Three motor drivers and a row of switchgear, 2.5 kg in all, need an upright mounting plate inside a vehicle's pedestal. They all sit on its front face. U is measured from the plate's middle, heights from the aluminium lid on which it stands.

- Drivers: M4 screws at U ±56, ±69 and ±181, 62 mm high.
- Mounting rail, 370 mm long: M4 screws at U ±175, 155 mm high; its devices reach 40 mm above and below that.
- Lid: M6 threads at U ±50 and ±150, 17 mm behind the front face.
- The battery tray's side lies 33.5 mm behind the front face; its ear, 34 to 70 mm high, comes within 7 mm. The roof is 227 mm up, and the pedestal is 440 mm long inside at the lid.

Once the plate is in, its back is hard to reach. The pedestal is closed and dry. 200 a year.

An L of 2 mm sheet does this: an upright face, 380 x 200 mm, and a 27 mm foot. The foot turns backward, away from the devices, so its M6 screws can be driven from above; it passes under the battery tray's ear and ends 6.5 mm short of the tray's side.

The width covers the outermost driver screws at 181 mm with 9 mm to spare. The height carries the rail's devices, which end at 195 mm, and leaves 27 mm under the roof for leads.

Two millimetres would give an M4 screw fewer than three threads. Eight clinch nuts pressed in from the back take the drivers and the rail, and everything is then screwed on from the front.

The sheet is bought galvanised, laser-cut and folded once. In a closed, dry pedestal it needs no further coating, and there are no threads to mask.

CAD program (build123d, mm):

```python
"""Power plate."""

from build123d import *

CLEAR = {3: 3.4, 4: 4.5, 5: 5.5, 6: 6.6, 8: 9}  # ISO 273 clearance holes
CLINCH = {4: (5.4, 7.9, 2), 5: (6.4, 8.7, 2), 6: (8.7, 11, 4)}  # self-clinching nuts: hole, body, height
GEAR_W = 380
GEAR_H = 200
GEAR_T = 2
GEAR_FOOT = 27
GEAR_SCREWS = [(u, 17) for u in (-150, -50, 50, 150)]
DIN_V = 155
DIN_SCREW_U = 175
DRIVER_U = (-125, 0, 125)
DRIVER_V = 62
DRIVER_EAR_U = 56
PLAN, FRONT, SIDE = Plane.XY, Plane.XZ, Plane.YZ
CUT = Mode.SUBTRACT


def discs(plane, centres, d):
    with BuildSketch(plane) as sketch:
        with Locations(*centres):
            Circle(d / 2)
    return sketch.sketch


def outline(plane, corners):
    """A polygon; a corner (u, v, r) is rounded."""
    with BuildSketch(plane) as sketch:
        Polygon(*[c[:2] for c in corners], align=None)
        for u, v, r in (c for c in corners if len(c) > 2):
            fillet(sketch.vertices().sort_by_distance((u, v, 0))[0], r)
    return sketch.sketch


def folded(plane, path, t, r=None):
    """Section of a strip t thick that lies left of path, with square bends of inner radius r."""
    r = r or t
    ways = [(Vector(b) - Vector(a)).normalized() for a, b in zip(path, path[1:])]
    lefts = [Vector(-w.Y, w.X) * t for w in ways]
    near, far = [path[0]], [tuple(Vector(path[0]) + lefts[0])[:2]]
    for k, corner in enumerate(path[1:-1]):
        turns_left = ways[k].cross(ways[k + 1]).Z > 0
        near.append((*corner, r + t * turns_left))
        far.append((*tuple(Vector(corner) + lefts[k] + lefts[k + 1])[:2], r + t * (not turns_left)))
    return outline(plane, [*near, path[-1], tuple(Vector(path[-1]) + lefts[-1])[:2], *far[::-1]])


DRIVER_SCREWS = [(u + s * DRIVER_EAR_U, DRIVER_V) for u in DRIVER_U for s in (-1, 1)]
DIN_SCREWS = [(s * DIN_SCREW_U, DIN_V) for s in (-1, 1)]
centres = DRIVER_SCREWS
d = CLINCH[4][0]

with BuildPart() as plate:
    extrude(folded(SIDE, [(0, GEAR_H), (0, 0), (GEAR_FOOT, 0)], GEAR_T), GEAR_W / 2, both=True)
    extrude(discs(PLAN, GEAR_SCREWS, CLEAR[6]), GEAR_T, mode=CUT)
    extrude(discs(FRONT, DIN_SCREWS, CLINCH[4][0]), -GEAR_T, mode=CUT)
    extrude(discs(FRONT, centres, d), -GEAR_T, mode=CUT)

result = plate.part
```
